Two polypropylene floors in a cabinet, one 130 mm above the other, both jut 138 mm forward of the frame's uprights, and the lower one is screwed down only at its far rear. Join their side edges in front of the uprights, so that a 100 N push or lift by hand at the lower floor's front does not move it. Both floors end 221 from the cabinet's centre line, where an outer panel begins, and a box between them needs the middle 300 mm; the place is dry but may be splashed, and 300 are needed a year.

A plain upright plate does this better than a post: it ties the two floors along their whole overhang and braces them fore and aft. Polypropylene lets it be welded to both.

It is routed 137 long and 130 high, which leaves 1 mm to the uprights' front face. At 12 mm thick it takes 12 of the 71 mm beside the box. Strength is ample: 100 N over 137 × 12 mm is 0.06 MPa, and up to 0.24 MPa at the front edge, as the hand pushes there, half the plate's length off its middle. So the weld's length and the plate's stiffness matter more than its section. It has no holes or cut-outs.

CAD program (build123d, mm):

```python
"""Shelf cheek, drawn lying flat: x = 0 is the uprights' front face, with the floors' front at -x; y is the height over the lower floor."""

from build123d import *

UP = (Align.CENTER, Align.CENTER, Align.MIN)
PP_THICK = 15
SHELF_TOP = 700
DECK_TOP = 845
DECK_FRONT, CHEEK_T = -138, 12


def rect(x0, x1, y0, y1, r=0):
    return [(x0, y0, r), (x1, y0, r), (x1, y1, r), (x0, y1, r)]


def outline(corners):
    """A sketch through corners (x, y) or (x, y, radius)."""
    if sum(a[0] * b[1] - b[0] * a[1] for a, b in zip(corners, [*corners[1:], corners[0]])) < 0:
        corners = corners[::-1]
    with BuildSketch() as sketch:
        Polygon(*[c[:2] for c in corners], align=None)
        for x, y, r in [c for c in corners if len(c) > 2 and c[2]]:
            fillet(sketch.vertices().sort_by_distance((x, y, 0))[0], r)
    return sketch.sketch


def level(points, z):
    return [(x, y, z) for x, y in points]


def drill(places, d, depth, along=(0, 0, -1), mode=Mode.SUBTRACT):
    with Locations(*[Plane(p, z_dir=along).location for p in places]):
        Cylinder(d / 2, depth, align=UP, mode=mode)


def pad(corners, z0, z1, mode=Mode.ADD):
    extrude(Plane.XY.offset(z0) * outline(corners), amount=z1 - z0, mode=mode)


def plate(corners, t, *holes, windows=()):
    """A flat piece from z = 0 to t; holes are (diameter, places)."""
    with BuildPart() as piece:
        pad(corners, 0, t)
        if windows:
            extrude(Sketch([outline(window).face() for window in windows]), amount=t, mode=Mode.SUBTRACT)
        for d, places in holes:
            drill(level(places, t), d, t)
    return piece.part


result = plate(rect(DECK_FRONT, -1, 0, DECK_TOP - PP_THICK - SHELF_TOP), CHEEK_T)
```
